The floor robot stops when a soft rubber edge round its nose is pressed. I need the piece that backs this edge.

Axes: x from the centre plane, y rearward, z up from the floor. It sits on the rim of a steel plate, z 76 to 82.35, whose nose is an arc of radius 388 about y = -33, with flanks at x = ±247 and corners of radius 24. The bought edge is 19 high and 16 deep, is taped on from z 63 up, and runs round the nose back to y = -305 on both sides. Its 4 mm lead leaves rearward at x = 0, z 70.

A bumper lies above z 82.35, with flanks at x = ±259. The edge's face must lead those flanks by at least 6.

Worst load: the robot pushes a post with 690 N, spread over 50 mm of rubber. Wet floors, detergent. 150 a year.

The plate's rim is only 6.35 high and the rubber edge is 19, so two thirds of the edge would hang free and fold under instead of switching. A steel band closes that gap. It runs from z 63 up to the bumper's underside and follows the plate's rim.

I cut it from 2.66 mm S235 sheet, roll it to the nose and corners, and weld it to the rim. The thickness also sets how far the edge leads: 247 + 2.66 + 16 - 259 = 6.7 mm at the flanks, just over the 6 asked.

Of the rubber's 19 mm, 13 lie below the plate, and their share of the push acts 6.5 mm down. Over 50 mm of band that gives 690 x 13 / 19 x 6.5 / (50 x 2.66² / 6) = 52 MPa, well inside the steel's 235.

One 6 mm hole at the nose lets the lead through. Powder coating, together with the plate, keeps off the wet.

The model, in OpenSCAD:

```openscad
// Edge rail.

$fn = 96;

THICK = 6.35;

CASTOR_TOP = 76;
BUMPER_Z = CASTOR_TOP + THICK;
BUMPER_NOSE = -428;
BUMPER_R = 395;
BUMPER_Y = BUMPER_NOSE + BUMPER_R;  // centre of the nose's arc
GUARD_X = 247;
GUARD_Y = [-282, -22];
EDGE_Z = 63;
EDGE_END = -305;
EDGE_RAIL = 2.66;  // a steel rail backs the edge over its whole height
CASTOR_PLATE_R = 388;
EDGE_LEAD = [0, BUMPER_Y - CASTOR_PLATE_R - EDGE_RAIL, 70];

// Points on an arc, at angles measured from the nose's direction, -y.
function arc(centre, radius, angles) =
    [for (a = angles) centre + radius * [sin(a), -cos(a)]];

function spread(from, to, steps) =
    [for (i = [0 : steps]) from + (to - from) * i / steps];

// The plan of the steel plate, here called the castor plate: an arc for its nose, round front corners, straight flanks and back.
module nose_plate(half, radius, corner, back) {
    x = half - corner;
    y = BUMPER_Y - sqrt(pow(radius - corner, 2) - x * x);
    turn = asin(x / (radius - corner));  // where the nose meets a corner
    steps = 120;

    polygon(concat(
        arc([-x, y], corner, spread(-90, -turn, 24)),
        arc([0, BUMPER_Y], radius, [for (i = [1 : steps - 1]) turn * (2 * i / steps - 1)]),
        arc([x, y], corner, spread(turn, 90, 24)),
        [[half, back], [-half, back]]
    ));
}

module castor_plan(grow = 0) {
    nose_plate(GUARD_X + grow, CASTOR_PLATE_R + grow, 24 + grow, GUARD_Y[1] - 8);
}

// A band round the castor plate's nose, between two distances from its rim.
module edge_plan(inner, outer) {
    intersection() {
        difference() {
            castor_plan(outer);
            castor_plan(inner);
        }
        translate([-300, -500])
            square([600, EDGE_END + 500]);
    }
}

// A hole along -z, from `lead` above the origin to `depth` below it.
module drill(d, depth, lead = 0) {
    translate([0, 0, -depth])
        cylinder(d = d, h = depth + lead);
}

difference() {
    translate([0, 0, EDGE_Z])
        linear_extrude(BUMPER_Z - EDGE_Z)
            edge_plan(0, EDGE_RAIL);
    translate(EDGE_LEAD)
        rotate([90, 0, 0])
            drill(6, EDGE_RAIL + 1, 1);
}
```
